A network plug is held in its port by a rocking catch on its belly. This part closes the catch in and takes its load. Datum, mm: x from the plug's stop toward the nose, y from the middle, z out from the belly.

- It sits on the housing at z 0: x −8.9…−0.1, 13.7 wide. Tapered holes (1.56, 0.9 deep, 10°) at (−7.45, ±5.45).
- Catch: stubs 1.4 thick at x −2.4, z 0.45, y ±(2.4…3.6), push toward the nose with 45 N each. The housing cradles them from below. Its back is 4.8 wide, x −9.1…−1.5, and rises when released. At rest its tongue, top at z 0, must be stopped near x −0.5.
- Release strap: 7.4 wide, z −1.7…−0.8, leaving rearward; ahead of x −9.3 it is 6 wide. It must be guided sideways behind the housing and kept down inside it, where it runs in a track 6.4 wide, open at z 0.
- Two 1.8 fasteners at (−4.9, ±4.8), clamping at z 0.9; closed ends 2.7 across.
- Nothing beyond z 3 or behind x −15.
- 400,000 a year; 0–70 °C.

Bearings, dowels and guides in a part 3.5 mm high over all suit a zinc die casting, parted at its underside and plated with nickel over copper.

Two lands flank a slot 5.2 wide, in which the catch's back rocks. The stubs sit in U-shaped seats 1.55 wide, open below, so the cover simply drops over them. Their 90 N leaves through two 1.5 mm dowels: 90/(2 x 1.77) = 25 MPa of shear.

A bridge joins the lands in front and stops the tongue at z 0. Its top is 0.3 lower than the lands.

Behind, a frame 10.5 wide reaches x −13, with arms 1.1 and a bar 1.3 wide. Lugs under it guide the strap's edges with 0.13 to 0.16 a side, as they are drafted. Two rails 0.5 wide reach down from the lands' inner edges to 0.15 above the strap and keep it in its track.

The fasteners' notches are 0.9 deep, so ends up to that height stay below the surface. They open sideways and draw with the die.

The model, in OpenSCAD:

```openscad
// Latch cover. Two lands, joined in front by the bridge that stops the tongue, and behind by a frame that guides the tab.

$fn = 96;

WIDTH = 13.55;
REAR_X = -9.0;
REAR_W = 13.9;
SEAM_Z = -6.0;
WALL = 0.8;
EDGE_R = 0.3;
CORNER_R = 0.4;
// a close, a running and a free clearance
GAP = 0.05;
FIT = 0.1;
PLAY = 0.3;
DRAFT = 1;
CORE_DRAFT = 2;
PIP_DRAFT = 10;
DOWEL_X = -7.45;
DOWEL_Y = 5.45;
DOWEL_D = 1.5;
DOWEL_H = 0.8;
COVER_H = 1.8;
BRIDGE_L = 0.85;
NOTCH_D = 3.1;
NOTCH_DEPTH = 0.9;
FRAME_W = 10.5;
FRAME_X = -13.0;
BAR_W = 1.3;
ARM_W = 1.1;
FRAME_R = 0.9;
RIVET_X = -4.9;
RIVET_Y = 4.8;
RIVET_HOLE = 2.0;
BACK_W = 4.8;
BACK_X = [-9.1, -1.5];
PIVOT_X = -2.4;
PIVOT_Z = 0.45;
STUB_D = 1.4;
STUB_Y = 3.6;
STUB_PLAY = 0.15;  // across the stubs' seats
TAB_T = 0.9;
STRAP_W = 7.4;
STRAP_Z = -1.7;
SLIDER_X = [-6.5, -3.0];
SLIDER_W = 6.0;
RAIL_W = 0.5;
POST_X = -8.9;
EPS = 0.001;  // overlap of cutters and joined parts

function sides(y) = y == 0 ? [0] : [-y, y];

// Puts its children at z[0], facing z[1].
module level(z) {
    translate([0, 0, z[0]])
        if (z[1] < z[0]) mirror([0, 0, 1]) children();
        else children();
}

// A centred rectangle that narrows by d on each side over its height.
module frustum(length, width, h, d) {
    polyhedron(
        points = [
            for (e = [[0, 0], [d, h]], s = [[-1, -1], [1, -1], [1, 1], [-1, 1]])
                [s[0] * (length / 2 - e[0]), s[1] * (width / 2 - e[0]), e[1]]
        ],
        faces = [
            [0, 1, 2, 3], [4, 5, 1, 0], [7, 6, 5, 4],
            [5, 6, 2, 1], [6, 7, 3, 2], [7, 4, 0, 3]
        ]
    );
}

// The waste outside a fillet along the top edge of a drafted side.
module edge_waste(length, width, h, draft, r) {
    steps = 24;
    cy = width / 2 - (h - r) * tan(draft) - r / cos(draft);
    out = r + 0.05;
    rotate([90, 0, 90])
        linear_extrude(length + 1, center = true)
            translate([cy, h - r])
                polygon(concat(
                    [for (i = [0:steps])
                        let (a = draft + (90 - draft) * i / steps)
                        r * [cos(a), sin(a)]],
                    [[0, out], [out, out], out * [cos(draft), sin(draft)]]
                ));
}

// A drafted pad or pocket from x[0] to x[1] that narrows from z[0] to z[1]; with y, one on each side.
module block(x, width, z, draft = CORE_DRAFT, corner = 0, edge = 0, y = 0) {
    length = x[1] - x[0];
    h = abs(z[1] - z[0]);
    d = h * tan(draft);
    for (v = sides(y))
        translate([(x[0] + x[1]) / 2, v, 0])
            level(z)
                if (corner > 0) {
                    hull()
                        for (sx = [-1, 1], sy = [-1, 1])
                            translate([sx * (length / 2 - corner), sy * (width / 2 - corner), 0])
                                cylinder(h = h, r1 = corner, r2 = corner - d);
                } else if (edge > 0) {
                    difference() {
                        frustum(length, width, h, d);
                        edge_waste(length, width, h, draft, edge);
                        mirror([0, 1, 0]) edge_waste(length, width, h, draft, edge);
                    }
                } else {
                    frustum(length, width, h, d);
                }
}

// A drafted round boss or cored hole that narrows from z[0] to z[1]; with y, one on each side.
module peg(x, d, z, draft = CORE_DRAFT, y = 0) {
    h = abs(z[1] - z[0]);
    for (v = sides(y))
        translate([x, v, 0])
            level(z)
                cylinder(h = h, r1 = d / 2, r2 = d / 2 - h * tan(draft));
}

// The U-shaped bearing in the cover's underside, which takes the cage's pull from the latch's stubs.
module stub_seat() {
    d = STUB_D + STUB_PLAY;
    translate([PIVOT_X, 0, PIVOT_Z + GAP - STUB_D / 2])
        hull()
            for (side = [-1, 1])
                translate([0, 0, side * (STUB_D - d / 2)])
                    rotate([90, 0, 0])
                        cylinder(h = 2 * STUB_Y + PLAY, d = d, center = true);
}

// U-shaped seats for the rivets' ends, open to the sides.
module rivet_notches(z) {
    mouth = NOTCH_D + 2 * NOTCH_DEPTH * tan(CORE_DRAFT);
    for (side = [-1, 1])
        hull()
            for (y = [RIVET_Y, RIVET_Y + WIDTH / 2])
                translate([RIVET_X, side * y, 0])
                    level(z)
                        cylinder(h = abs(z[1] - z[0]), d1 = mouth, d2 = NOTCH_D);
}

inset = -SEAM_Z * tan(DRAFT);

module cover() {
    difference() {
        union() {
            difference() {
                union() {
                    block([REAR_X + inset, 0], REAR_W - 2 * inset, [0, COVER_H], edge = EDGE_R);
                    block([FRAME_X, DOWEL_X], FRAME_W, [0, COVER_H], corner = FRAME_R);
                }
                block([FRAME_X + BAR_W, BACK_X[0]], FRAME_W - 2 * ARM_W, [COVER_H + EPS, -EPS], corner = CORNER_R);
                block([BACK_X[0] - WALL, -BRIDGE_L], BACK_W + PLAY + FIT, [COVER_H + EPS, -EPS]);
                block([PIVOT_X, WALL], BACK_W + PLAY + FIT, [COVER_H + EPS, COVER_H - PLAY]);
            }
            // Lugs that guide the strap's edges, and rails that keep the slider down
            block([FRAME_X + FIT, FRAME_X + BAR_W], ARM_W - FIT, [EPS, STRAP_Z], y = (STRAP_W + ARM_W + FIT) / 2);
            block(
                [POST_X, SLIDER_X[1] - PLAY],
                RAIL_W,
                [EPS, STRAP_Z + TAB_T + PLAY / 2],
                y = (SLIDER_W - RAIL_W + FIT) / 2
            );
            // Two tapered dowels, which set one casting on the next
            peg(DOWEL_X, DOWEL_D, [EPS, -DOWEL_H], PIP_DRAFT, DOWEL_Y);
        }
        stub_seat();
        rivet_notches([COVER_H + EPS, COVER_H - NOTCH_DEPTH]);
        peg(RIVET_X, RIVET_HOLE + GAP, [-EPS, COVER_H - NOTCH_DEPTH + EPS], y = RIVET_Y);
    }
}

cover();
```
